Left side of a cleaning robot's upper frame; 300 a year. Positions in mm: (forward, up) from the floor under the axle; "out" is from the centreline.

- Outer face: 241 out.
- Chassis top at 212, M6 threads 220 out at −110, 55, 315, 365.
- Carries steel crosspieces: tank shelf, top 468, −135 to 388; handle beam at −135, 838–924 up; console plate, (−131, 950) to (−82, 967).
- Battery passes sideways: 92.5–267.5 forward, up to 428.5, plugs 8 behind.
- M5 cover seats: side (−108, 312), (−112, 604), (−112, 900), (58, 912), (252, 850), (326, 598), (385, 310); front, 188 out, turned 35°: (405, 837), (454, 643), (504, 439); nose, 194 out, 25°: (506, 238); rear, 184 out, 45°: −201 at 296, 608, 919.
- Lid buffer M5 (190, 966), 195 out; knob 10 (166, 966), 200 out; M18 sensor (292, 246).
- Load: 280 N down; 200 N forward at 1,024.

Most of these interfaces lie in or near one plane, so I make the frame from a single sheet and bend the rest out of it. Separate brackets would each need a jig and a weld.

The sheet is S235, 3.04 mm, laser cut, and it welds to the steel crosspieces. Two feet turn inward onto the chassis. Seven tabs, 26 mm wide, reach the front, nose and rear seats at their angles, and one level tab carries the lid's buffer and the knob. Fifteen 6.4 mm holes take self-clinching M5 nuts, so covers can be screwed on from outside.

The battery opening runs from 80 to 272 forward and up to 442, open at the bottom. It leaves 4.5 mm beside the plugs and as much in front. The leg ahead of it is 130 mm wide. If it took the whole 200 N alone, 812 mm above the chassis, bending would be 200 × 812 / 8,560 = 19 N/mm², or about 27 at the sensor's hole. So there is also room for a large upper window, which saves weight.

CAD program (CadQuery, mm):

```python
"""Left frame."""

from math import cos, radians, sin, tan
import cadquery as cq

SHEET = 3.04  # sheet metal gauge
WALL = 3
BEND_RADIUS = 4
CLEAR = {6: 6.6}  # ISO 273 clearance holes
CLINCH = {5: 6.4}  # holes for self-clinching nuts

CHEEK_X = 244
PANEL_SCREWS = [(-108, 312), (-112, 604), (-112, 900), (58, 912), (252, 850), (326, 598), (385, 310)]
SIDE_SONAR = (292, 246)
LEAN = radians(14)  # the front
FRAME_X = CHEEK_X - WALL
FRAME_BACK = -144
FRAME_NOSE = 406
FRONT_TAB, NOSE_TAB, REAR_TAB = (35, 92), (25, 110), (45, 80)  # how far the cover tabs are bent in, and where their screws stand
FRONT_TABS, NOSE_TAB_Z, REAR_TABS = (-215, -15, 195), 238, (296, 608, 919)
SONAR_HOLE = 18.5
CHASSIS_TOP = 212
FRAME = [(-140, 222, 3), (-140, 968, 15), (-55, 998, 30), (150, 956, 30), (216, 956, 4), (310, 893, 20), (443, 361, 5), (402, 361, 5), (402, 222, 3)]
FRAME_WINDOW = [(-30, 530, 20), (-75, 872, 20), (60, 888, 20), (222, 828, 20), (296, 530, 20)]
GATE_BACK, GATE_FRONT = 80, 272  # the battery slides out
FRAME_FEET = [(-130, GATE_BACK - 10), (GATE_FRONT + 10, 385)]
FRAME_SCREWS = [(-220, y) for y in (-110, 55, 315, 365)]
BUFFER = (-195, 190, 966)
RELEASE_KNOB, RELEASE_BUSH = (-200, 166), 10  # under the lid; pulled and turned, it holds the brakes open and the drives off


def sheet(points, plane, thick):
    """A polygon of (u, v) or (u, v, corner radius), extruded from a plane."""
    body = cq.Workplane(plane).polyline([p[:2] for p in points]).close().extrude(thick)
    for u, v, radius in (p for p in points if len(p) > 2):
        corner = plane.toWorldCoords((u, v, thick / 2)).toTuple()
        body = body.edges(cq.selectors.NearestToPointSelector(corner)).fillet(radius)
    return body


def flange(y, z, out, width, root, length, angle=90):
    """A strip that runs along the frame toward out and is bent inward at (y, z)."""
    out = cq.Vector(*out)
    along = cq.Vector(1, 0, 0).cross(out)
    plane = cq.Plane(cq.Vector(-FRAME_X, y, z) - along * (width / 2), (1, 0, 0), along)
    a = radians(angle)
    end = (length * sin(a), length * cos(a))
    section = [
        (0, -root),
        (0, 0, BEND_RADIUS + SHEET),
        end,
        (end[0] + SHEET * cos(a), end[1] - SHEET * sin(a)),
        (SHEET, -SHEET * tan(a / 2), BEND_RADIUS),
        (SHEET, -root),
    ]
    return sheet(section, plane, width)


def tab(y, z, out, angle, reach):
    """A cover tab with the hole for its nut."""
    a = radians(angle)
    strip = flange(y, z, out, 26, 12, reach + 9 + SHEET / 2 * tan(a / 2), angle)
    out, inward = cq.Vector(*out), cq.Vector(1, 0, 0)
    post = cq.Vector(-FRAME_X, y, z) + inward * (reach * sin(a)) + out * (reach * cos(a))
    face = cq.Plane(post, inward.cross(out), out * sin(a) - inward * cos(a))
    return strip.cut(cq.Workplane(face).circle(CLINCH[5] / 2).extrude(4, both=True))


# the plate and its windows
frame = sheet(FRAME, cq.Plane.named("YZ", (-FRAME_X, 0, 0)), SHEET)
frame = frame.cut(sheet(FRAME_WINDOW, cq.Plane.named("YZ", (-250, 0, 0)), 20))
gate = (
    cq.Workplane("YZ", origin=(-250, (GATE_BACK + GATE_FRONT) / 2, 319))
    .rect(GATE_FRONT - GATE_BACK, 246)
    .extrude(20)
    .edges("|X")
    .fillet(6)
)
frame = frame.cut(gate)

# the feet, and the seat of the lid's buffer
for back, front in FRAME_FEET:
    frame = frame.union(flange((back + front) / 2, CHASSIS_TOP, (0, 0, -1), front - back, 18, FRAME_X - 208))
frame = frame.union(flange(BUFFER[1] - 11, BUFFER[2], (0, 0, 1), 48, 16, FRAME_X + BUFFER[0] + 11))

# the cover tabs
for v in FRONT_TABS:
    frame = frame.union(tab(384 + v * sin(LEAN), 610 - v * cos(LEAN), (0, cos(LEAN), sin(LEAN)), *FRONT_TAB))
frame = frame.union(tab(FRAME_NOSE, NOSE_TAB_Z, (0, 1, 0), *NOSE_TAB))
for z in REAR_TABS:
    frame = frame.union(tab(FRAME_BACK, z, (0, -1, 0), *REAR_TAB))

# the holes
side = cq.Workplane("YZ", origin=(-FRAME_X, 0, 0))
foot = cq.Workplane("XY", origin=(0, 0, CHASSIS_TOP))
top = cq.Workplane("XY", origin=(0, 0, BUFFER[2]))
result = (
    frame
    .cut(foot.pushPoints(FRAME_SCREWS).circle(CLEAR[6] / 2).extrude(8, both=True))
    .cut(side.pushPoints([SIDE_SONAR]).circle(SONAR_HOLE / 2).extrude(8, both=True))
    .cut(top.pushPoints([RELEASE_KNOB]).circle((RELEASE_BUSH + 0.5) / 2).extrude(8, both=True))
    .cut(top.pushPoints([BUFFER[:2]]).circle(CLINCH[5] / 2).extrude(4, both=True))
    .cut(side.pushPoints(PANEL_SCREWS).circle(CLINCH[5] / 2).extrude(4, both=True))
)
```
